We need the piece that keeps two 6008 ball bearings (40 x 68 x 15 mm) apart at their outer rings, in the upright spindle of a turning stage. Both sit in one straight bore of 67.98 mm in an aluminium housing. Measured up from the housing's shoulder, the lower bearing fills 0 to 15 mm and the upper one 25 to 40 mm. The shoulder's opening is 62 mm across, which suits the outer ring and keeps off the seal. Between the inner rings is a spacer 46 mm across and 10 mm long, which turns with the spindle.

The upper outer ring may press down with 350 N: pod, carrier and a leaning hand. Your piece is dropped in from above after the lower bearing and must not jam. Clean room, 18 to 30 C; 150 a year.

This ring has to carry 350 N from one outer ring to the next and stay square. I make it 10 mm long, like the inner spacer. The two are faced to one length: a longer outer one would load the balls against each other when the inner rings are clamped, and a shorter one would not support the upper ring.

The bore is 62 mm, the same as the housing's shoulder, so both bearings are supported on the same part of the ring and the seals stay free. It also leaves 8 mm all round to the turning inner spacer. The outside is 67.8 mm: 0.18 mm of play lets it drop down the bore.

The wall is then 2.9 mm and the end face 591 mm², so 350 N gives 0.6 MPa. Strength decides nothing. I turn it from 6061 tube, which wastes little and grows with the aluminium housing.

The part in FreeCAD (millimetres):

```python
"""Outer spacer. It passes the upper bearing's load on to the housing's shoulder.

z = 0 is the ring's underside, 15 mm over that shoulder. SPINDLE_BEARINGS_Z counts from the machine's origin, 32 mm under the shoulder.
"""

import FreeCAD as App
import Part
from FreeCAD import Vector

SPINDLE_BEARING = (40, 68, 15)
SPINDLE_BEARINGS_Z = (32, 57)
HOUSING_SHOULDER_D = 62
SPACER_L = SPINDLE_BEARINGS_Z[1] - SPINDLE_BEARINGS_Z[0] - SPINDLE_BEARING[2]


def make_ring(bore, outside, length):
    """A plain ring that stands on z = 0."""
    return Part.makeCylinder(outside / 2, length).cut(Part.makeCylinder(bore / 2, length))


result = make_ring(HOUSING_SHOULDER_D, SPINDLE_BEARING[1] - 0.2, SPACER_L)
Part.show(result)
```
